At the back of a toy robot runs a cross rod, 110 mm long and 10 mm square, and a tail wing is to be pegged to its rear face. From the middle of that face, two pegs stand out to the rear at 10 mm each side. They are 7.1 mm over their ribs and reach 4.9 mm, with a 7.8 mm collar that sinks 0.9 mm into the part. Behind the rod there is 40 mm of room. Children should be able to add pieces from below on the kit's short pegs. Nothing but those pieces loads it, and the yearly need is 20,000.

A flat wing, 2 mm thick, is enough for a part that carries almost nothing. It spans 108 mm, about the rod's length, and reaches 26 mm back. Its upper face is level with the rod's top. The material is ABS, moulded in its final colour.

Two lugs, 10 mm wide and 5 mm thick, hang from the front edge against the rod. Each has a hole for one peg, with an 8 mm mouth for the collar and a 7 mm bore that grips. Two pegs also stop the wing from turning. These holes run across the mould's opening direction, so one slide cores both.

Three upright holes take added pieces, one 20 mm out on each side and one in the middle near the rear edge. A 2 mm sheet is too thin to grip a peg, so each hole has a boss 7 mm deep. The wing's outer corners are rounded to 2 mm.

The model, in FreeCAD:

```python
"""Tail. A flat wing; two lugs with a hole each peg it to the rear rod."""

from math import cos, radians, tan

import FreeCAD as App
import Part
from FreeCAD import Vector

BOTH = (-1, 1)  # left (-y) and right (+y)
GRID = 10
HALF = GRID / 2
DRAFT = 1
BORE = 7
MOUTH, MOUTH_DEEP, MOUTH_DRAFT = 8, 1, 3
LAND_L = 2.8
SHORT_PEG = 9.8
PANEL_BOSS = 10
PANEL_CORNER = 2
TAIL_OUTLINE = [(0, 54.5), (10.5, 52), (17.5, 45), (19, 14), (26, 5)]
TAIL_WINDOW = [(-1, 27), (12, 27), (11, 43), (-1, 45.5)]
TAIL_HOLES, TAIL_BOSS_H, TAIL_T = [(13, -20), (13, 20), (20, 0)], 7, 2


def lean(height, angle=DRAFT):
    """What a drafted wall gives up over this height."""
    return height * tan(radians(angle))


def mirrored(points):
    return [(x, -y) for x, y in points[::-1]]


def post(d, foot, tip, draft=DRAFT):
    """A drafted post along z that is d across at its tip."""
    radii = (d / 2 + lean(abs(tip - foot), draft), d / 2)
    if tip < foot:
        radii = radii[::-1]
    return Part.makeCone(*radii, abs(tip - foot), Vector(0, 0, min(foot, tip)))


def pin(d, start, end):
    return Part.makeCylinder(d / 2, abs(end - start), Vector(0, 0, min(start, end)))


def slab(length, width, foot, tip, draft=DRAFT):
    """A drafted block along z that is length x width at its foot."""
    wires = []
    for z, inset in ((foot, 0), (tip, lean(abs(tip - foot), draft))):
        x, y = length / 2 - inset, width / 2 - inset
        corners = [(-x, -y), (x, -y), (x, y), (-x, y), (-x, -y)]
        wires.append(Part.makePolygon([Vector(cx, cy, z) for cx, cy in corners]))
    return Part.makeLoft(wires, True, True)


def rounded_outline(points, z, inset, round_beyond):
    """A wire through clockwise points, moved inwards by the inset, with its outer corners rounded."""
    corners = [Vector(x, y, z) for x, y in points]
    arcs, ends = [], []
    for i, corner in enumerate(corners):
        u = (corner - corners[i - 1]).normalize()
        v = (corners (i + 1) if False else corners[(i + 1) % len(corners)]) - corner
        v.normalize()
        inward_u, inward_v = Vector(u.y, -u.x, 0), Vector(v.y, -v.x, 0)
        p = corner + (inward_u + inward_v) * (inset / (1 + u.dot(v)))
        if abs(corner.y) > round_beyond:
            convex = u.cross(v).z < 0
            r = PANEL_CORNER - inset if convex else PANEL_CORNER + inset
            half_turn = u.getAngle(v) / 2
            setback = r * tan(half_turn)
            start, end = p - u * setback, p + v * setback
            middle = p + (v - u).normalize() * (r / cos(half_turn) - r)
            arcs.append(Part.Arc(start, middle, end).toShape())
            ends.append((start, end))
        else:
            arcs.append(None)
            ends.append((p, p))
    edges = []
    for i, arc in enumerate(arcs):
        if arc:
            edges.append(arc)
        edges.append(Part.LineSegment(ends[i][1], ends[(i + 1) % len(ends)][0]).toShape())
    return Part.Wire(edges)


def drafted(points, foot, tip, draft, round_beyond):
    """An outline that narrows from its foot to its tip. Corners beyond this y, on either side, are rounded."""
    return Part.makeLoft([
        rounded_outline(points, foot, 0, round_beyond),
        rounded_outline(points, tip, lean(abs(tip - foot), draft), round_beyond),
    ], True, True)


def prism(points, reach=60):
    """An outline drawn out to both sides of its plane."""
    wire = Part.makePolygon([Vector(x, y, -reach) for x, y in points + points[:1]])
    return Part.Face(wire).extrude(Vector(0, 0, 2 * reach))


def kit_socket(deep):
    """The kit's hole, into the face at z = 0: a mouth, a drafted lead, and a straight land that grips."""
    r, mouth, flare = BORE / 2, MOUTH / 2, lean(MOUTH_DEEP, MOUTH_DRAFT)
    wall = [
        (mouth + flare, MOUTH_DEEP),
        (mouth - flare, -MOUTH_DEEP),
        (r + lean(deep - LAND_L - MOUTH_DEEP), -MOUTH_DEEP),
        (r, LAND_L - deep),
        (r, -deep),
    ]
    points = [(0, MOUTH_DEEP), *wall, (0, -deep), (0, MOUTH_DEEP)]
    profile = Part.Face(Part.makePolygon([Vector(x, 0, z) for x, z in points]))
    return profile.revolve(Vector(0, 0, 0), Vector(0, 0, 1), 360)


def panel_hole(mouth=MOUTH_DEEP):
    """The kit's hole in a panel, up from the underside of its boss at z = 0: a mouth, a land that grips, and a wide bore above the tip of a short peg."""
    hole = post(MOUTH - 2 * lean(mouth, MOUTH_DRAFT), -mouth, mouth, MOUTH_DRAFT)
    return hole.multiFuse([
        pin(BORE, -MOUTH_DEEP, mouth + LAND_L),
        post(BORE, SHORT_PEG / 2, mouth + LAND_L),
        post(MOUTH, 2 * GRID + HALF, SHORT_PEG / 2),
    ]).removeSplitter()


def facing(at, way):
    return App.Placement(Vector(*at), App.Rotation(Vector(0, 0, 1), Vector(*way)))


def pair(at):
    """A place and its mirror image across the robot."""
    return [(at[0], way * at[1]) for way in BOTH]


tail = drafted(TAIL_OUTLINE + mirrored(TAIL_OUTLINE), HALF - TAIL_T, HALF, DRAFT, round_beyond=GRID)
for window in (TAIL_WINDOW, mirrored(TAIL_WINDOW)):
    tail = tail.cut(prism(window))

boss = post(PANEL_BOSS, HALF - 0.5, HALF - TAIL_BOSS_H)
tail = tail.multiFuse([boss.translated(Vector(x, y, 0)) for x, y in TAIL_HOLES]).removeSplitter()
hole = panel_hole()
for x, y in TAIL_HOLES:
    tail = tail.cut(hole.translated(Vector(x, y, HALF - TAIL_BOSS_H)))

lug = slab(HALF, GRID, HALF - TAIL_T, -HALF, draft=0.5)
tail = tail.multiFuse([lug.translated(Vector(x, y, 0)) for x, y in pair((HALF / 2, GRID))]).removeSplitter()
socket = kit_socket(HALF)
for way in BOTH:
    tail = tail.cut(socket.transformed(facing((0, way * GRID, 0), (-1, 0, 0)).toMatrix()))

result = tail.removeSplitter()
Part.show(result)
```
